- Collects the torque of three planet gears and passes it to a gearbox's output shaft: up to 4.3 N m, in both directions.
- z = 0 is the plane beside the planets, which run 0.1 mm from it. z points toward the output.
- Shaft: a stub 12.03 mm across from z = 0 to 5, with a flat 4.5 mm from the axis at 180° and a 0.3 mm chamfer at its end. A 19 mm collar follows at z = 5.
- Planet pins: three hardened rollers, 4.99 mm across and 13.8 mm long, on a 25.2 mm circle at 0°, 120° and 240°. They reach z = -8.8. Each planet loads its pin up to 5 mm from z = 0.
- Room: fixed ring gear teeth leave a 36.7 mm circle; a fixed housing face stands at z = 5.5.
- Greased, indoors, 5,000 hours; 1,500 a year.

Each pin takes 4.3/(3 x 0.0126) = 114 N. At 5 mm from the plate that bends it to 114 x 5/12.2 = 47 MPa, little for a hardened roller. One plate is therefore enough, and a second one beyond the planets would add a part and length.

The plate is turned from 42CrMo4, 35 mm across, which leaves 0.8 mm to the ring's teeth and 2.4 mm of steel outside the pin holes. Its 5 mm thickness fills the stub's length and stays 0.5 mm from the housing. The tilting pin presses on the hole's edge with about 114/25 + 6 x 114 x 7.5/125 = 46 MPa.

Pin holes are reamed to 4.97 mm, a 0.02 mm press, all in one set-up, because uneven spacing would load one planet more than the others.

The centre hole is broached with a flat, so torque does not rely on the press fit. If the flat carried it all, 4,300/2.65 = 1,620 N would act on 3.97 x 4.7 mm, a mean of 87 MPa, which this steel holds.

The model, in OpenSCAD:

```openscad
// Output carrier.

$fn = 96;

EDGE = 0.3;  // chamfer of turned edges
SHAFT_D = 12;
STUB_FLAT = 4.5;
KEY_ANGLE = 180;
MODULE = 0.7;
SUN_Z = 18;
PLANET_Z = 18;
PLANETS = 3;
PIN_CIRCLE = MODULE * (SUN_Z + PLANET_Z);
PLANET_ANGLES = [for (i = [0 : PLANETS - 1]) 360 / PLANETS * i];
PIN_HOLE = 4.97;
CARRIER_2_W = 5;
CARRIER_D = 35;
eps = 0.01;

// Places on a circle, each with its x pointing outward.
module around(circle, angles, z = 0) {
    for (a = angles)
        rotate([0, 0, a])
            translate([circle / 2, 0, z])
                children();
}

// A disc with both rims chamfered.
module disc(d, z0, z1, edge) {
    rotate_extrude()
        polygon([
            [0, z0],
            [d / 2 - edge, z0],
            [d / 2, z0 + edge],
            [d / 2, z1 - edge],
            [d / 2 - edge, z1],
            [0, z1]
        ]);
}

module flatted_hole(d, flat) {
    difference() {
        circle(d = d);
        translate([flat, -d / 2])
            square(d);
    }
}

module stub_hole() {
    rotate(KEY_ANGLE)
        flatted_hole(SHAFT_D, STUB_FLAT);
}

width = CARRIER_2_W;

difference() {
    disc(CARRIER_D, 0, width, EDGE);
    translate([0, 0, -eps])
        linear_extrude(width + 2 * eps)
            stub_hole();
    around(PIN_CIRCLE, PLANET_ANGLES, -eps)
        cylinder(d = PIN_HOLE, h = width + 2 * eps);
}
```
